The sample needle of an autosampler must yield when it touches the bottom of a vial. Its holder joins it to a PTFE tube and slides upwards in a block by 3 mm against a spring.

Heights are from the block's top face, on the needle's axis. The block guides the holder in a 4.00 mm bore down to -12, then opens to 7.5 mm as far as its underside at -24. In that opening sits a spring, 6 mm outside, with its upper end at -12. It gives the wanted 4 N when its lower end rests on the holder at -24.4.

The needle is 0.7 mm thick and hangs down through the holder. A PTFE ferrule, 3.45 mm across and 3.5 mm long, seals it when squeezed by the nose of a 1/4-28 flat-bottom tube fitting from above. Sprung pins beside the holder leave 11 mm free across; at rest they end at +2. Liquid stays inside tube and needle. We build 200 instruments a year.

Everything lies on one axis, so the holder is turned, from stainless 303. The sample does not touch it, but a leaking fitting would wet it, so it is passivated.

A 3.95 mm stem runs in the 4.00 mm bore. The head above it, 10 mm across and 13 mm high, rests on the block and stops the downward movement. It leaves 0.5 mm to the pins' space on each side.

The spring needs a seat that can be fitted after the stem has passed through the block. A groove 3.2 mm across, from -25 to -24.35, takes a 0.6 mm clip, which puts the seat at -24.4.

The head holds the 1/4-28 port, 7 mm deep. Below its floor a 3.5 mm recess, 3 mm deep, takes the ferrule, which stands 0.5 mm proud. The fitting therefore squeezes it before reaching the floor. A 1.7 mm bore lets the needle through.

A round holder would turn as the fitting is tightened. Two flats, 9 mm apart on the top 6 mm, take a spanner above the pins.

CAD program (build123d, mm):

```python
"""Needle holder."""

from build123d import *

ROD_PLAY = 0.05
HOLDER_H = 13
HOLDER_STEM = 4
HOLDER_FLATS = (9, 6)
FERRULE_D = 3.5
FERRULE_Z = (3, 6.5)
HOLDER_GROOVE = (-25, -24.35)
LP_THREAD = 6.35
LP_CORE = 5.45
LP_DEPTH = 7


def turned(outline, bore=0):
    """A round piece from its outline of (radius, z)."""
    with BuildPart() as piece:
        with BuildSketch(Plane.XZ):
            Polygon((bore / 2, outline[0][1]), *outline, (bore / 2, outline[-1][1]), align=None)
        revolve(axis=Axis.Z)
    return piece.part


def tube(d, bore, start, end):
    return turned([(d / 2, start), (d / 2, end)], bore)


def flats(top, across, height):
    """What is milled off a round piece for a spanner."""
    return [Pos(0, side * (across / 2 + 3), top - height / 2) * Box(20, 6, height, mode=Mode.PRIVATE) for side in (-1, 1)]


def head(d, height, edge=0.5):
    return [(d / 2, 0), (d / 2, height - edge), (d / 2 - edge, height)]


def flat_port():
    return turned([(LP_CORE / 2, -LP_DEPTH), (LP_CORE / 2, 1.4 - LP_DEPTH), (LP_THREAD / 2, 1.4 - LP_DEPTH), (LP_THREAD / 2, 0)])


STEM_R = (HOLDER_STEM - ROD_PLAY) / 2
HOLDER = [(STEM_R, HOLDER_GROOVE[0] - 1), *[(r, HOLDER_GROOVE[i]) for r, i in ((STEM_R, 0), (1.6, 0), (1.6, 1), (STEM_R, 1))], (STEM_R, 0), *head(10, HOLDER_H)]
HOLDER_BORE = 1.7

with BuildPart() as holder:
    add(turned(HOLDER, HOLDER_BORE))
    add([Pos(0, 0, HOLDER_H) * flat_port(), tube(FERRULE_D, 0, *FERRULE_Z), *flats(HOLDER_H, *HOLDER_FLATS)], mode=Mode.SUBTRACT)

result = holder.part
```
